A servo's output shaft takes torque from a gear wheel, turns the customer's arm at one end and an angle sensor at the other. Heights are in mm from the arm end.

- Arm: D-hole 8 × 7, engaged from 0 to 15.
- Bushes, bore Ø8, rounded 0.9 at the flange's mouth: 30.8 to 38.3 and 52.7 to 60.2, with flanges Ø15 facing each other. A shim of 0.2 to 0.8 goes under the upper flange; end float 0.1.
- Gear wheel: 39.8 to 46.3, bore Ø10, keyway 3.04 × 1.4, for a round-ended key 3 × 3 × 10. It must not slip or shift.
- A neighbouring wheel passes 6.8 from the axis between 46.8 and 50.8.
- Sensor pin: stem Ø2.5 × 5, head Ø3.97 with a flat 1.485 from the axis, standing at 60.2. Its flat must face away from the arm's flat.
- Circuit board above 62.7.
- Peak load 17.7 N·m, with 177 N sideways at 7.75.
- Dry indoor air; 10,000 a year.

The D section is the weak one: with a torsion modulus of about 70 mm³, 17.7 N·m gives some 250 MPa of shear. 42CrMo4, quenched and tempered to 900 MPa yield, carries that without hardening after machining.

The shaft is turned from bar. A 12.4 mm collar rests on the lower flange and stops the wheel. The seat is 0.03 mm tight once plated. Above it a 9.9 mm guide lets the wheel slide on and find the key about 4 mm before the press grips.

The lower journal meets the collar in a radius of 0.5 mm, which the bush's rounded mouth clears. The whole torque passes there, 178 MPa of shear in the plain journal, and a sharp corner can double it and start a crack as the arm swings to and fro. The radius holds the rise to about 1.6 times, 285 MPa, under the 330 or so that polished bars of this steel bear in endless reversal. That margin is thin: the sideways load and the gear teeth add bending here, and nickel lowers the limit. Endless swings at peak load are therefore not proven, and plated shafts must be swung at that load before the series is made.

The journals are ground to 7.97 mm. Nickel, 0.005 mm thick, brings them to 7.98 mm and protects the bare end from rust.

At the top, most of the end is milled away to leave a ledge 1.8 mm high, 1.5 mm from the axis. The sensor pin's flat lies against it. Ledge, arm flat and keyseat are milled in one set-up, so the sensor's zero follows the arm.

The model, in FreeCAD:

```python
"""Output shaft."""

import FreeCAD as App
import Part
from FreeCAD import Vector

LOWER_H, UPPER_H = 8, 8.4
WALL = 2
SEAM_Z = 45.3  # above the shaft's tip
BUSH_LENGTH = 7.5
FLANGE_T = 1
FLANGE_RECESS_H = 2
LEAD_IN = 0.3
BOTTOM_Z, TOP_Z = SEAM_Z - LOWER_H, SEAM_Z + UPPER_H
FLOOR_Z, CEILING_Z = BOTTOM_Z + WALL, TOP_Z - WALL
SHIM_T = 0.5
GEAR_Z = FLOOR_Z + SHIM_T
WHEEL_W = {1: 2.5, 2: 2.5, 3: 4, 4: 6.5}
SHAFT_D, FLAT_L, FLAT_DEPTH, TIP_CHAMFER = 8, 15.5, 1, 0.5
NICKEL = 0.005  # all over; the ground sizes leave room for it
JOURNAL_PLAY = 0.02  # f7 when plated
LOWER_BUSH_Z, UPPER_BUSH_Z = FLOOR_Z - FLANGE_RECESS_H, CEILING_Z + FLANGE_RECESS_H  # the flanges' seats
SEAT_D, SEAT_PRESS, COLLAR_D = 10, 0.03, 12.4  # the press carries 30 N m, and the key backs it up
GUIDE_D = 9.9  # the wheel slides over this and finds the key's round nose about 4 mm before the press grips
SHAFT_SHIM_T = 0.5
SHAFT_FLOAT = 0.1
COLLAR_Z, WHEEL_Z = LOWER_BUSH_Z + FLANGE_T, GEAR_Z
COLLAR_ROOT_R = 0.5  # where the lower journal meets the collar; the bush's mouth, rounded 0.9, clears it
GUIDE_Z, SHOULDER_Z = WHEEL_Z + WHEEL_W[4], UPPER_BUSH_Z - FLANGE_T - SHAFT_FLOAT - SHAFT_SHIM_T
KEY_W = 3
KEY_L = 10
KEYSEAT_DEPTH = 1.8
KEY_Z = WHEEL_Z + 0.2 + KEY_L / 2
JOURNAL_GROUND, SEAT_GROUND = SHAFT_D - JOURNAL_PLAY - 2 * NICKEL, SEAT_D + SEAT_PRESS - 2 * NICKEL
STEP_Z, LEDGE_H = UPPER_BUSH_Z + BUSH_LENGTH - FLANGE_T, 1.8  # the top is milled down to a ledge in the flat's set-up, and the sensor pin's flat lies against it
SHAFT_L = STEP_Z + LEDGE_H
STEM_D = 2.5
STEM_HOLE_L = 6
D_HOLE_FLAT = 1.5
SENSOR_PLAY = 0.03
SENSOR_FLAT = D_HOLE_FLAT - SENSOR_PLAY / 2
LEDGE_X = -SENSOR_FLAT - SENSOR_PLAY / 2


def sunk_hole(z, way, d, depth, mouth):
    """The room of a hole that enters the face at z along way (1 up, -1 down), with a 90 degree mouth."""
    start, direction = Vector(0, 0, z), Vector(0, 0, way)
    bore = Part.makeCylinder(d / 2, depth, start, direction)
    return bore.fuse(Part.makeCone(mouth / 2, d / 2, (mouth - d) / 2, start, direction))


def turned_blank(profile):
    """A solid of the (radius, z) profile, which runs upward."""
    points = [(0, profile[0][1]), *profile, (0, profile[-1][1]), (0, profile[0][1])]
    face = Part.Face(Part.makePolygon([Vector(r, 0, z) for r, z in points]))
    return face.revolve(Vector(0, 0, 0), Vector(0, 0, 1), 360)


def shaft_profile():
    """(radius, z) from the tip to the top."""
    journal, seat, collar, guide, c = JOURNAL_GROUND / 2, SEAT_GROUND / 2, COLLAR_D / 2, GUIDE_D / 2, LEAD_IN
    return [(journal - TIP_CHAMFER, 0), (journal, TIP_CHAMFER), (journal, COLLAR_Z), (collar, COLLAR_Z), (collar, WHEEL_Z),
            (seat, WHEEL_Z), (seat, GUIDE_Z), (guide, GUIDE_Z + c), (guide, SHOULDER_Z - c), (guide - c, SHOULDER_Z),
            (journal, SHOULDER_Z), (journal, SHAFT_L - TIP_CHAMFER), (journal - TIP_CHAMFER, SHAFT_L)]


shaft = turned_blank(shaft_profile())
collar_root = [e for e in shaft.Edges if isinstance(e.Curve, Part.Circle)
               and abs(e.Curve.Radius - JOURNAL_GROUND / 2) < 0.01 and abs(e.Curve.Center.z - COLLAR_Z) < 0.01]
shaft = shaft.makeFillet(COLLAR_ROOT_R, collar_root)

# for the arm's D-hole, 8 x 7
shaft = shaft.cut(Part.makeBox(SHAFT_D, SHAFT_D, FLAT_L, Vector(SHAFT_D / 2 - FLAT_DEPTH, -SHAFT_D / 2, 0)))

# the keyseat, with round ends
x, r = SEAT_D / 2 - KEYSEAT_DEPTH, KEY_W / 2
low, high = KEY_Z - KEY_L / 2 + r, KEY_Z + KEY_L / 2 - r
keyseat = Part.Wire([
    Part.LineSegment(Vector(x, r, low), Vector(x, r, high)).toShape(),
    Part.Arc(Vector(x, r, high), Vector(x, 0, high + r), Vector(x, -r, high)).toShape(),
    Part.LineSegment(Vector(x, -r, high), Vector(x, -r, low)).toShape(),
    Part.Arc(Vector(x, -r, low), Vector(x, 0, low - r), Vector(x, r, low)).toShape(),
])
shaft = shaft.cut(Part.Face(keyseat).extrude(Vector(COLLAR_D, 0, 0)))

# the step that leaves the ledge, with its lead-in
step = [(LEDGE_X, STEP_Z), (SHAFT_D, STEP_Z), (SHAFT_D, SHAFT_L), (LEDGE_X - LEAD_IN, SHAFT_L), (LEDGE_X, SHAFT_L - LEAD_IN), (LEDGE_X, STEP_Z)]
step_face = Part.Face(Part.makePolygon([Vector(x, -SHAFT_D, z) for x, z in step]))
shaft = shaft.cut(step_face.extrude(Vector(0, 2 * SHAFT_D, 0)))
shaft = shaft.cut(sunk_hole(STEP_Z, -1, STEM_D, STEM_HOLE_L, STEM_D + LEAD_IN))

result = shaft
Part.show(result)
```
